Two of these support each free-running rear axle of a pipe inspection robot. One is pressed into each end of a 9.0 mm reamed bore in an acetal block 26 mm long. A 5.95 mm stainless axle runs in them at up to 160 rpm, with about 19 N across the more heavily loaded one. The axle's 10 mm collar at one end and an 11 mm clip at the other turn 1.7 mm off the block's end faces, and must bear on these parts with 0.2 mm of play at each end; a sloping pipe wall pushes the collar inward with some 6 N. Oil comes through a 2 mm hole in the block, 5 mm from its outer face, and must reach the axle however the part is turned when it is pressed in. Expect dust and silt, and 80 pieces a year.

A 1.5 mm flange fills the 1.7 mm gap but for the 0.2 mm of play, and at 12 mm across it backs the whole collar. The barrel is 8 mm long with a 6 mm bore. Pressure is 19/(6 x 9.5) = 0.33 MPa at about 0.05 m/s, which is light duty for oiled phosphor bronze on stainless steel.

Acetal creeps, so a smooth press fit would slacken. The barrel is therefore knurled, 9.08 mm over the knurl, with a tapered nose to start it straight.

A groove 2 mm wide and 0.4 mm deep runs right round the outside, 5 mm from the flange, and one 1.5 mm port leads from it to the bore. Oil finds the port at any angle of pressing. The hole near the block's outer face feeds only the outer bush, though. The inner one's groove lies 21 mm from that face, and from this hole alone it would get only what oil creeps along the axle. The block's designer is therefore asked for a second 2 mm oil hole, 5 mm from the block's inner face, drilled before the bushes are pressed in. It meets the inner bush's groove, so the same bush serves at both ends.

It is turned from bar. Seat and knurl come first, while the bar is solid, and the bore follows in the same chucking so that the two stay concentric.

The model, in build123d:

```python
"""Bush. Knurled outside. A groove and a port lead oil from the block's hole to the journal."""

from build123d import *

SHAFT_D = 6
OIL_HOLE_D, OIL_HOLE_AT = 2, 5
OIL_GROOVE_DEPTH, OIL_PORT_D = 0.4, 1.5
BUSH_D, BUSH_L, BUSH_FLANGE_D, BUSH_FLANGE_T, BUSH_TIGHT = 9, 8, 12, 1.5, 0.08
BUSH_CHAMFER = 0.3
UP = (0, 0, 1)
LEFT = (1, 0, 0)
ON_BASE = (Align.CENTER, Align.CENTER, Align.MIN)


def rod(d, length, at=(0, 0, 0), way=UP, mode=Mode.ADD):
    """A cylinder from a point along a direction, in the part that is being built."""
    with Locations(Plane(at, z_dir=way)):
        Cylinder(d / 2, length, align=ON_BASE, mode=mode)


def bore(d, length, at=(0, 0, 0), way=UP):
    rod(d, length, at, way, Mode.SUBTRACT)


def section(*points):
    """A closed outline of radius and height, to be revolved about z."""
    with BuildSketch(Plane.XZ) as sketch:
        with BuildLine():
            Polyline(*points, close=True)
        make_face()
    return sketch.sketch


r, outer, c = SHAFT_D / 2, (BUSH_D + BUSH_TIGHT) / 2, BUSH_CHAMFER
with BuildPart() as bush:
    revolve(section((r + c, BUSH_FLANGE_T), (BUSH_FLANGE_D / 2, BUSH_FLANGE_T), (BUSH_FLANGE_D / 2, 0), (outer, 0), (outer, 2 * c - BUSH_L), (outer - c, -BUSH_L),
                    (r + c, -BUSH_L), (r, c - BUSH_L), (r, BUSH_FLANGE_T - c)), Axis.Z)
    with BuildSketch(Plane.XY.offset(-OIL_HOLE_AT)):
        Circle(BUSH_D)
        Circle(outer - OIL_GROOVE_DEPTH, mode=Mode.SUBTRACT)
    extrude(amount=OIL_HOLE_D / 2, both=True, mode=Mode.SUBTRACT)
    bore(OIL_PORT_D, BUSH_D, (0, 0, -OIL_HOLE_AT), LEFT)

result = bush.part
```
